Seat for a bevel gearbox that drives two lifting jacks by shafts to its left and right.

- It stands on a flat steel bed. The gearbox's foot must be 110 mm above the bed, so that its shafts line up with the jacks.
- The foot is 76 mm wide and 112 mm long, the long side lying along the output shafts. It has four M6 screws, at ±26 mm across and ±47 mm along from its centre, put in from above.
- Gearbox and motor weigh about 6 kg together, with the motor overhanging to one side. At peak the gearbox twists its seat with about 24 N m.
- There is no access from below once the seat is on the bed.
- Indoor use; 120 a year.

The required height happens to suit square hollow section, so a 110 × 110 mm tube with a 6 mm wall, laid on its side, makes the whole seat. In S235 it can be sawn to length and welded straight to the bed. A seat built up from plates would need several cuts and more welding.

The tube's outer corners have a 12 mm radius, which leaves a flat top 86 mm wide for the 76 mm foot. A length of 120 mm carries the 112 mm foot with 4 mm to spare at each end.

The four M6 threads go through the upper wall only. Six millimetres gives six turns of thread, so no loose nuts have to be held inside the tube. The 24 N m is small for this section: over the 52 mm screw spacing it makes a couple of about 460 N.

The model, in CadQuery:

```python
"""Pedestal. Seat of the bevel gearbox. The origin is the middle of the tube, 55 above the bed; Y runs along the output shafts."""

import cadquery as cq

STOOL_H = 110
PEDESTAL_WALL = 6
PEDESTAL_L = 120
BEVEL_HOLES = (52, 94)


def box_section(w, h, wall, length):
    """Cold-formed hollow section, corner radius twice the wall."""
    outer = cq.Workplane("XY").box(w, length, h).edges("|Y").fillet(2 * wall)
    inner = (
        cq.Workplane("XY")
        .box(w - 2 * wall, length, h - 2 * wall)
        .edges("|Y")
        .fillet(wall)
    )
    return outer.cut(inner)


bores = (
    cq.Workplane("XY")
    .rect(*BEVEL_HOLES, forConstruction=True)
    .vertices()
    .circle(6 / 2)
    .extrude(STOOL_H)
)

result = box_section(STOOL_H, STOOL_H, PEDESTAL_WALL, PEDESTAL_L).cut(bores)
```
